A gantry's hollow beam is closed at one end by a flat steel cap, 203 × 102 mm, with a hand hole of 130 × 60 mm in its middle through which cables are drawn in. We need a removable cover for that hole, held by M5 threads in the cap at ±75 mm along and ±22 mm up from the hole's centre. It must also offer two M20 × 1.5 entries for an air hose and a cable that may be added later, with room for 24 mm heads. It carries no load, works indoors in oil mist and dust, and must stay inside the cap's outline. Sixty a year.

This is a flat lid with two threads in it, so I cut it from S235 plate, tap it and paint it.

- **Outline:** 170 × 80 mm laps the hole by 20 mm at each end and 10 mm above and below, and stays within the cap. The corners have a 6 mm radius.
- **Thickness:** the entries decide it. At 4.76 mm an M20 × 1.5 thread has three full turns, enough for a plug or gland without a welded nut.
- **Entries:** they sit on the centre line, 50 mm apart, which leaves 26 mm between two 24 mm heads. Both open straight into the hand hole.
- **Screw holes:** four of 5.5 mm at the cap's threads, beyond the ends of the hole.

The part in FreeCAD (millimetres):

```python
"""Beam cover."""

import FreeCAD as App
import Part
from FreeCAD import Vector

CLEAR = {3: 3.4, 4: 4.5, 5: 5.5, 6: 6.6, 8: 9, 10: 11, 12: 13.5}
BEAM_CAP_T = 4.76
COVER = (170, 80, 6)
COVER_SCREWS, COVER_WAYS = [(x, y) for x in (-75, 75) for y in (-22, 22)], [(-25, 0), (25, 0)]  # M5, and two spare ways
SPARE_WAY = (20, 1.5)

length, width, corner_r = COVER
cover = Part.makeBox(length, width, BEAM_CAP_T, Vector(-length / 2, -width / 2, 0))
corners = [e for e in cover.Edges if abs(e.Length - BEAM_CAP_T) < 1e-6]
cover = cover.makeFillet(corner_r, corners)

holes = [Part.makeCylinder(CLEAR[5] / 2, BEAM_CAP_T + 2, Vector(x, y, -1)) for x, y in COVER_SCREWS]
holes += [Part.makeCylinder(SPARE_WAY[0] / 2, BEAM_CAP_T + 2, Vector(x, y, -1)) for x, y in COVER_WAYS]
cover = cover.cut(holes)

result = cover
Part.show(result)
```
